Job: pass the torque of a small servo on to its output gear. It runs on a fixed 1.5 mm steel pin. Datum: its lowest face, where it rests on a smaller gear that turns the same way, about 19 times faster.

- A neighbour's wheel passes below, its top at z = -0.4.
- Output wheel: 33 teeth, module 0.5, 20°, shift -0.3, face z = 0.2 to 4.7, centre distance 11.25 mm, reduction 2.75 to 1, 47 N at stall. Above it rises a hub of 3.5 mm radius.
- Input pinion: 10 teeth, module 0.4, shift +0.45, z = 4.7 to 8.5, centre distance 9.3 mm, reduction 3.6 to 1, 22 N. Below z = 3.7 that neighbour is 4.8 mm in radius.
- A fixed boss, 3.1 mm across at its tip, holds the pin's head and comes down to z = 7.75. The ceiling is at z = 9.1.
- 150 rpm, greased, indoors, 100,000 a year.

The 12-tooth pinion decides the material. At stall its roots see about 47 / (4.5 x 0.5 x 0.3) = 70 MPa, more than acetal or plain nylon bears. PA6 with 30% glass breaks near 110 MPa, so the gear is moulded in that.

The 36-tooth wheel sits on top, 3.4 mm wide and 15.05 mm across. It passes over the output wheel and clears that gear's hub by 0.2 mm, which lets the two axes stand so close.

A solid wheel this thick would sink and warp. A ring-shaped recess, 2.1 mm deep, leaves a 1.3 mm web and a rim of about the same thickness. In the middle a well, 4.2 mm wide and 1 mm deep, receives the fixed boss with 0.25 mm of end play.

Underneath, a low 3.4 mm boss takes the thrust, so that the teeth do not rub. The bore has 0.04 mm of play. Three gates feed the hub.

The model, in CadQuery:

```python
"""Third gear. Wheel of stage 3 over the pinion of stage 4."""

import math
import cadquery as cq

INSIDE_R = 0.35
LEAD_IN, TAPER = 0.3, 0.1  # chamfer of holes; draft of short round walls, on the radius
RUN = 0.04


class Stage:
    def __init__(self, module, pinion, wheel, pinion_shift, wheel_shift, addendum, face, backlash, centres):
        self.module, self.pinion, self.wheel = module, pinion, wheel
        self.pinion_shift, self.wheel_shift, self.addendum = pinion_shift, wheel_shift, addendum
        self.face, self.backlash, self.centres = face, backlash, centres


STAGE_1 = Stage(0.3, 10, 52, 0.35, -0.48, 1, 1, 0.06, 9.3)  # the nylon wheel is shifted further in than its pinion is out, as room to swell in damp air
STAGE_2 = Stage(0.3, 10, 52, 0.35, -0.35, 1, 1.8, 0.06, STAGE_1.centres)
STAGE_3 = Stage(0.4, 10, 36, 0.45, -0.19, 1, 3.4, 0.04, STAGE_1.centres)
STAGE_4 = Stage(0.5, 12, 33, 0.3, -0.3, 0.9, 4.5, 0.05, 11.25)
PRESSURE_ANGLE = 20
PINION_ADDENDUM, ROOT_CLEARANCE = 0.95, 0.3  # modules
DECK = 23.6
GAP = 0.4
WEB = 1.3
GEAR_1_Z = DECK + GAP
GEAR_2_Z = GEAR_1_Z + STAGE_1.face + GAP
GEAR_3_Z = GEAR_2_Z + STAGE_2.face + GAP
OUTPUT_Z = GEAR_3_Z + GAP / 2
GEAR_TOP = OUTPUT_Z + STAGE_4.face + GAP + STAGE_3.face
RECESS_D, RECESS_HUB_D, HUB_WELL_D, HUB_SUNK = 10.6, 6.6, 4.2, 1  # top of gear 3
THRUST_D = 3.4  # boss under gear 3
PIN_D = 1.5


def polar(radius, degrees):
    return radius * math.cos(math.radians(degrees)), radius * math.sin(math.radians(degrees))


def gear_outline(stage, teeth, shift, addendum, dedendum, first_tooth, z):
    """Involute teeth with fully rounded roots; first_tooth is the angle of one tooth's middle."""
    module, angle, pitch = stage.module, math.radians(PRESSURE_ANGLE), 360 / teeth
    base = module * teeth / 2 * math.cos(angle)
    tip, root = module * (teeth / 2 + shift + addendum), module * (teeth / 2 + shift - dedendum)
    thickness = math.pi / 2 + 2 * shift * math.tan(angle) - stage.backlash / 2 / module

    def roll(radius):
        return math.acos(min(base / radius, 1))

    def half_tooth(radius):
        return math.degrees(thickness / teeth + math.tan(angle) - angle - math.tan(roll(radius)) + roll(radius))

    form = root  # where the root's arc runs into the flank without a corner
    for _ in range(10):
        half_gap = math.radians(pitch / 2 - half_tooth(form))
        slope = roll(form) + half_gap
        form = (root + form * math.sin(half_gap) * (1 - math.sin(slope)) / math.cos(slope)) / math.cos(half_gap)
    radii = [form + (tip - form) * k / 4 for k in range(5)]
    outline = cq.Workplane("XY", origin=(0, 0, z))
    for middle in (first_tooth + k * pitch for k in range(teeth)):
        rising = [polar(r, middle - half_tooth(r)) for r in radii]
        falling = [polar(r, middle + half_tooth(r)) for r in reversed(radii)]
        outline = (
            outline.spline(rising)
            .threePointArc(polar(tip, middle), falling[0])
            .spline(falling)
            .threePointArc(polar(root, middle + pitch / 2), polar(form, middle + pitch - half_tooth(form)))
        )
    return outline.close()


def pinion_outline(stage, toward, z=0):
    """The pinion of a stage, with a tooth toward its wheel."""
    return gear_outline(stage, stage.pinion, stage.pinion_shift, PINION_ADDENDUM, stage.addendum + ROOT_CLEARANCE, toward, z)


def wheel_outline(stage, toward, z=0):
    """The wheel of a stage, with a gap toward its pinion."""
    return gear_outline(stage, stage.wheel, stage.wheel_shift, stage.addendum, PINION_ADDENDUM + ROOT_CLEARANCE, toward + 180 / stage.wheel, z)


face, height = STAGE_3.face, GEAR_TOP - GEAR_3_Z
foot, floor = OUTPUT_Z - GEAR_3_Z, height - face + WEB

recess = (
    cq.Workplane("XZ")
    .polyline([(RECESS_HUB_D / 2, height), (RECESS_HUB_D / 2 + TAPER, floor), (RECESS_D / 2 - TAPER, floor), (RECESS_D / 2, height)])
    .close()
    .revolve(360, (0, 0), (0, 1))
    .faces("<Z").edges().fillet(INSIDE_R)
)

gear = (
    cq.Workplane("XY")
    .circle(THRUST_D / 2)
    .extrude(foot)
    .union(pinion_outline(STAGE_4, 180, foot).extrude(height - face - foot))
    .union(wheel_outline(STAGE_3, 0, height - face).extrude(face))
    .cut(recess)
)
gear = gear.faces(">Z").workplane(origin=(0, 0, height)).cboreHole(PIN_D + RUN, HUB_WELL_D, HUB_SUNK)
gear = gear.faces("<Z").edges(cq.selectors.RadiusNthSelector(0)).chamfer(LEAD_IN)

result = gear
```
